A wire feeder's pressure lever is held down by a spring on a swing-away bolt. This part sits between spring and lever; 150 a year.

Datum is the lever's top face, with the feeder closed. The lever ends in a fork, 7.4 mm between its prongs and rounded at the nose. The bolt passes through the fork: it is 7 mm thick up to 1 mm below the datum, and 5 mm above that. The spring is 12 mm outside, of 2 mm wire, and presses with about 145 N. The underside of its knob stands 16.5 mm above the datum, where the spring should be 15 mm long; it must never be squeezed below 13.5 mm.

When the bolt is swung aside the spring must stay loaded, so that its setting is kept, and swinging it back must need no tool. Wire dust gets everywhere here.

The part is a small flanged sleeve, turned in stainless 303 so that it slides on the bolt without rusting.

The flange is 13 mm across and bridges the 7.4 mm fork; on the prongs 145 N makes about 5 MPa. It is 1.5 mm thick, which leaves the spring its 15 mm under the knob. The bore is 5.2 mm, so the flange slides on the thin part of the bolt and lands on the 7 mm shoulder after dropping 1 mm. That keeps the spring loaded with the lever free.

A 0.5 mm bevel on the lower edge helps the flange ride back over the lever's nose by hand.

The sleeve is 7.6 mm outside, guiding the spring's 8 mm inside. Its top is 15 mm above the underside, so it meets the knob after 1.5 mm of lift and stops the spring at 13.5 mm.

The model, in CadQuery:

```python
"""Spring seat. Rides over the lever's nose and snaps down on its fork; its sleeve meets the knob before the spring is overloaded."""

import cadquery as cq

SPRING = (2, 12, 15, 17.5)  # wire, outside, fitted, free: 145 N with the wire in, 290 N between the rolls
SEAT_D = 13
SEAT_T = 1.5
SEAT_RANGE = (-1, 1.5)
KNOB_THREAD = (5, 12)


wire, outside, fitted, _ = SPRING
bore, r, guide, top = KNOB_THREAD[0] / 2 + 0.1, SEAT_D / 2, outside / 2 - wire - 0.2, SEAT_T + fitted - SEAT_RANGE[1]

result = (
    cq.Workplane("XZ")
    .polyline([(bore, 0), (r - 0.5, 0), (r, 0.5), (r, SEAT_T), (guide, SEAT_T), (guide, top - 0.3), (guide - 0.3, top), (bore, top)])
    .close()
    .revolve(360, (0, 0, 0), (0, 1, 0))
)
```
